Sheet is folded by rollers at the end of a long guide rod, on which a fence carriage slides. Distances run from the roller end.

- Three 6200 bearings (10 × 30 × 9, inner ring 16.4 outside) from 0 to 27 mm; their inner rings stand still.
- A 15 × 1 DIN 471 circlip and a 3 mm buffer stop the carriage; the buffer's rear face is at 32.2 mm.
- The carriage runs on 15 mm PTFE-lined bushes as far back as 403 mm.
- A frame holds the rod from 403 mm on, in a 14.5 H7 socket 26 mm deep. An M6 × 16 countersunk screw comes through its 5 mm floor.
- Worst bending load: 230 N across the rod at 26 mm, with the nearest bush at 378 mm.
- Flange height is read at the carriage's rear edge, which stands at 53 mm plus the height, up to 350 mm. The user looks from above and outside.
- Wet, dusty sites. 3,000 a year.

The load bends the rod with 230 N × 352 mm, about 81 N m. On a 14.95 mm section that is some 250 MPa, so I choose toughened 42CrMo4. It is turned from bar, ground, then hard chromed against rust and wear.

The front journal is 10 mm, with a relief at the shoulder so that the bearings seat squarely. A 14.3 × 1.1 mm groove for the circlip follows 1.2 mm behind the shoulder. The tail is 14.53 js6 for a press fit in the socket, chamfered to start it, and tapped M6.

The height scale must not scrape the bush lining. I mill a flat 6.9 mm from the axis, 5.75 mm wide, and engrave the ticks in that. There is one for each millimetre, longer at 5 and 10, right across at 50, with dots for the hundreds. Turned well outward to face the user, the flat lies near the neutral axis for the vertical load and costs little strength.

The part in build123d (millimetres):

```python
"""Lower rod."""

import math
from build123d import *

TIP_BEARING = (10, 16.4, 30, 9)  # 6200-2Z: bore, inner ring, outside, width
SMALL_BEARING = (5, 8.5, 16, 5)  # 625-2Z
TIP_D, TIP_W = TIP_BEARING[2:]
SMALL_D, SMALL_W = SMALL_BEARING[2:]
LOWER_STACK = 3
REACH = 350
CHAMFER = 0.5
CLIP_GROOVE = 14.3
CLIP_SLOT = 1.1
CLIP_LAND = 1.2
CLIP_Y = LOWER_STACK * TIP_W + CLIP_LAND
TAIL_Y = 56
GUIDE_Y = 11
FENCE_Y = GUIDE_Y - SMALL_D / 2  # where the sheet's edge runs
YOKE_Y = REACH - FENCE_Y + TAIL_Y
SOCKET_D, SOCKET_L = 14.5, 26  # H7: the lower rod is pressed in
END_THREAD = 6
END_DEPTH = 13
TUBE_D = 20.64
ROD_BORE = 15
ROD_D = ROD_BORE - 0.05  # f7 once it is chromed
JOURNAL_D = TIP_BEARING[0]  # j5 seat for bearing 6200, whose inner ring stands still
RELIEF_W, RELIEF_H = 1.1, 0.3
LOWER_ROD_L = YOKE_Y + SOCKET_L
ROD_END_D = SOCKET_D + 0.03  # js6, tight in the socket
FLAT_H, FLAT_END_D = 6.9, 9.5  # the scale lies on a flat, clear of the bushes' lining
FLAT_W = 2 * math.sqrt((ROD_D / 2) ** 2 - FLAT_H ** 2)
SCALE_ZERO = TAIL_Y - FENCE_Y  # the scale is read at the back of the carriage's lower boss
FLAT_Y = (SCALE_ZERO - FLAT_END_D / 2, YOKE_Y - CHAMFER)
TICK_DEPTH, TICKS = 0.15, {50: FLAT_W, 10: 3.5, 5: 2.5, 1: 1.5}  # length of each 50th, 10th, 5th and other tick
DOT_DEPTH, DOT_X, DOT_STEP = 0.5, 1.8, 2  # one, two and three dots mark the hundreds
DOTS = [100 * hundreds + DOT_STEP * (k + 1) for hundreds in range(REACH // 100 + 1) for k in range(hundreds)]
UP = (Align.CENTER, Align.CENTER, Align.MIN)
DOWN = (Align.CENTER, Align.CENTER, Align.MAX)


def across(y, way=-1):
    """The plane square to the y axis at y, facing -y (-1) or +y (1); the rod runs along z."""
    return Plane((0, y, 0), (-way, 0, 0), (0, way, 0))


def tick_length(mm):
    return next(length for step, length in TICKS.items() if mm % step == 0)


def scribed(length, depth):
    """What the engraver's point takes out of the plane z = 0, from the origin along +x."""
    with BuildPart() as groove:
        with BuildSketch(Plane.YZ):
            RegularPolygon(depth, 4)
        extrude(amount=length)
    return groove.part


def groove(floor_d, start, width):
    """What a grooving tool takes from a rod or tube."""
    with BuildPart() as ring:
        with BuildSketch(Plane.XY.offset(start)):
            Circle(TUBE_D)
            Circle(floor_d / 2, mode=Mode.SUBTRACT)
        extrude(amount=width)
    return ring.part


def journal(length):
    """A bearing seat with its lead-in and the relief at the shoulder."""
    with BuildPart() as seat:
        Cylinder(JOURNAL_D / 2, length - RELIEF_W, align=UP)
        chamfer(seat.edges().sort_by(Axis.Z)[0], CHAMFER)
        with Locations((0, 0, length)):
            Cylinder(JOURNAL_D / 2 - RELIEF_H, RELIEF_W, align=DOWN)
    return seat.part


seat_l = LOWER_STACK * TIP_W
flat = across(FLAT_H, 1)  # its y runs along the rod
with BuildPart() as rod:
    add(journal(seat_l))
    with Locations((0, 0, seat_l)):
        Cylinder(ROD_D / 2, YOKE_Y - seat_l, align=UP)
    with Locations((0, 0, YOKE_Y)):
        Cylinder(ROD_END_D / 2, SOCKET_L, align=UP)
    chamfer(rod.edges().sort_by(Axis.Z)[-1], 2 * CHAMFER)
    add(groove(CLIP_GROOVE, CLIP_Y, CLIP_SLOT), mode=Mode.SUBTRACT)
    with Locations((0, 0, LOWER_ROD_L)):
        Hole(END_THREAD / 2, END_DEPTH)
    with BuildSketch(flat):
        with Locations((0, sum(FLAT_Y) / 2)):
            SlotOverall(FLAT_Y[1] - FLAT_Y[0], FLAT_END_D, rotation=90)
    extrude(amount=1, mode=Mode.SUBTRACT)
    add([flat * Pos(-FLAT_W / 2, SCALE_ZERO + mm) * scribed(tick_length(mm), TICK_DEPTH) for mm in range(REACH)], mode=Mode.SUBTRACT)
    with Locations(flat), Locations([(DOT_X, SCALE_ZERO + mm) for mm in DOTS]):
        Cone(0, DOT_DEPTH, DOT_DEPTH, align=DOWN, mode=Mode.SUBTRACT)

result = rod.part
```
